Design the lamination for the rotor core of an eight-pole servo motor. The core is 60 mm long and carries surface magnets in two rows, each 30 mm long.

- Shaft: 22.04 mm diameter, press fit. One keyway, 4 mm wide with its floor 9.9 mm from the axis, runs the length of the core and must time the magnets to the shaft.
- Magnets: eight to a row, inside radius 19.03 mm, each spanning 39° and 1.2 mm thick at its edges. They are glued on, and the core must space them and help to drive them.
- The stator has twelve slots. To lessen cogging, the second row stands 7.5° round from the first.
- Peak torque is 7.1 N m at up to 3,000 rpm. The rotor should be light.
- 1,200,000 laminations a year, preferably from a single tool.

Two rows at different angles could mean two sheets, but one is enough. The poles stand 3.75° to one side of a tab in the bore. Half the sheets are turned over, which puts their poles 3.75° to the other side: 7.5° in all. That is half the 15° cogging cycle of twelve slots and eight poles.

The sheet is 0.5 mm M400-50A from a progressive die, 38 mm outside and 22 mm in the bore. The tab is 3.9 mm wide and ends 10.1 mm from the axis. It has 0.1 mm of play in the keyway's width and 0.2 mm over its floor, so the bore does the centring.

Eight nibs, 1.8 mm wide and 0.8 mm high, stand between the magnets. They leave about 0.1 mm each side and stay below the 1.2 mm magnet edge.

Eight 4 mm holes on the pole centre lines, where the flux round the core is least, save about 46 g over the core.

The model, in CadQuery:

```python
"""Rotor lamination. The poles stand half the skew from the tab, so the pack that is turned over stands a whole skew from the other."""

import cadquery as cq

SHEET_T = 0.5
POLES = 8
SKEW = 7.5
CORE_D = 38
CORE_SEAT = 22
NIB_W = 1.8
NIB_H = 0.8
CORE_HOLE_D = 4
CORE_HOLE_R = 15
CORE_KEYWAY, CORE_KEYWAY_FLOOR, TAB_PLAY = 4, 9.9, 0.1  # a tab in each sheet times the magnets to the shaft

tab, half, out = CORE_KEYWAY_FLOOR + 0.2, (CORE_KEYWAY - TAB_PLAY) / 2, CORE_SEAT / 2 + 1

# nibs that space and drive the magnets
nibs = (
    cq.Workplane("XY")
    .polarArray(CORE_D / 2, SKEW / 2 + 180 / POLES, 360, POLES)
    .rect(2 * NIB_H, NIB_W)
    .extrude(SHEET_T)
    .edges("|Z")
    .fillet(0.3)
)

key = (
    cq.Workplane("XY")
    .center(0, (tab + out) / 2)
    .rect(2 * half, out - tab)
    .extrude(SHEET_T)
    .edges("|Z and <Y")
    .fillet(0.25)
)

lamination = (
    cq.Workplane("XY")
    .circle(CORE_D / 2)
    .circle(CORE_SEAT / 2)
    .extrude(SHEET_T)
    .union(nibs)
    .polarArray(CORE_HOLE_R, SKEW / 2, 360, POLES)
    .circle(CORE_HOLE_D / 2)
    .cutThruAll()
    .union(key)
)

result = lamination
```
